A safety scanner, 80 by 80 by 95 mm and 850 g, looks out through a slot in a robot's nose, 322 mm wide and from 176 to 224 mm above the floor. Its bracket, 800 a year, hangs from a sheet arch whose underside is 238 high and whose legs are 340 apart, on M5 screws at x ±118, 385 and 407 mm ahead of the robot's centre; the scanner takes four M5 in a 56 mm square, centred 388 ahead, and its line of sight, 70 mm above its seat, must lie 190 above the floor. The bracket also closes the view into the robot behind the slot and shelters a circuit board below, where parts reach up to 116 mm as far as 352 ahead of the robot's centre, and cables up to 113 beyond that.

A channel open to the front does all three jobs: its top hangs from the arch, its back closes the slot and its shelf carries the scanner. I laser-cut and bend it from 2 mm aluminium 5052-H32, powder coated.

The scanner sees 70 above its seat, so the shelf's upper face lies 120 high. Its underside, at 118, clears the parts below by 2 and roofs most of the board. The shelf is 160 wide and has four 5.5 holes, through which the scanner is screwed from beneath. The screws need button heads, 9.5 across and 2.75 high, which hang down to 115.25: the rear pair begins 355 ahead, 3 past the parts that reach 116, and all four stay 2 above the cables. Cap heads, 5 high, would come down to the cables' level.

The back stands 344 ahead of the robot's centre, and its front face is 2 mm behind the scanner. It is 336 wide, 2 clear of each leg, and covers more than the slot's width and height. The top flange is 260 wide, enough for the outer screws, and holds four clinch nuts, so the screws go in from above and no one has to reach behind the scanner.

CAD program (build123d, mm):

```python
"""Scanner hood. Hangs under the portal: its back closes the slot, and its shelf carries the scanner and roofs the control board."""

from build123d import *

SHEET_T = 2
BEND_R = 2
PORTAL_X = 172
PORTAL_END_Y = 421
PORTAL_TOP = 240
SCAN_Z = 190
SCANNER_Y = 388
SCANNER_W = 80
SCANNER_BEAM = 67
SCANNER_FOOT = 3
SCANNER_BOLTS = 56
HOOD_W, SHELF_W, HOOD_Y, HOOD_Z = 260, 160, 344, SCAN_Z - SCANNER_BEAM - SCANNER_FOOT - SHEET_T
HOOD_SCREWS = [(x, y) for x in (-118, 118) for y in (385, 407)]
CLEAR = {3: 3.4, 4: 4.5, 5: 5.5, 6: 6.6, 8: 9, 10: 11, 12: 13.5}
CLINCH_HOLE = 6.4
DOWN = (Align.CENTER, Align.CENTER, Align.MAX)
SIDES = (1, -1)


def grid_points(width, length):
    return [(x * width / 2, y * length / 2) for x in SIDES for y in SIDES]


def drilled(diameter, depth):
    Cylinder(diameter / 2, depth, align=DOWN, mode=Mode.SUBTRACT)


def block(x0, x1, y0, y1, z0, z1, mode=Mode.ADD):
    with Locations(((x0 + x1) / 2, (y0 + y1) / 2, (z0 + z1) / 2)):
        Box(abs(x1 - x0), abs(y1 - y0), abs(z1 - z0), mode=mode)


def folded(*corners):
    """The section of a sheet with square bends, from the corners of its middle line."""
    points, middle = [Vector(corner) for corner in corners], BEND_R + SHEET_T / 2
    ways = [(b - a).normalized() for a, b in zip(points, points[1:])]
    ends = [[point + Vector(-way.Y, way.X) * (side * SHEET_T / 2) for side in SIDES] for point, way in ((points[0], ways[0]), (points[-1], ways[-1]))]
    with BuildSketch() as section:
        with BuildLine():
            for side, start, end in zip(SIDES, *ends):
                for corner, before, after in zip(points[1:], ways, ways[1:]):
                    centre, radius = corner + (after - before) * middle, middle - side * before.cross(after).Z * SHEET_T / 2
                    Line(start, centre - after * radius)
                    start = ThreePointArc(*[centre + way * radius for way in (-after, (before - after).normalized(), before)]) @ 1
                Line(start, end)
            for end in ends:
                Line(*end)
        make_face()
    return section.sketch.face()


def scanner_bolts():
    return grid_points(SCANNER_BOLTS, SCANNER_BOLTS)


half, top, middle = SHEET_T / 2, PORTAL_TOP - SHEET_T, (HOOD_Z + PORTAL_TOP) / 2
with BuildPart() as cover:
    for z, end, width in ((top - half, PORTAL_END_Y - 5, HOOD_W), (HOOD_Z + half, SCANNER_Y + SCANNER_W / 2, SHELF_W)):
        extrude(Plane.YZ * folded((end, z), (HOOD_Y + half, z), (HOOD_Y + half, middle)), amount=width / 2, both=True)
    block(2 * SHEET_T - PORTAL_X, PORTAL_X - 2 * SHEET_T, HOOD_Y, HOOD_Y + SHEET_T, HOOD_Z + 12, top - 8)
    with Locations(*[(x, y, top) for x, y in HOOD_SCREWS]):
        drilled(CLINCH_HOLE, SHEET_T)
    with Locations(*[(x, SCANNER_Y + y, HOOD_Z + SHEET_T) for x, y in scanner_bolts()]):
        drilled(CLEAR[5], SHEET_T)

result = cover.part
```
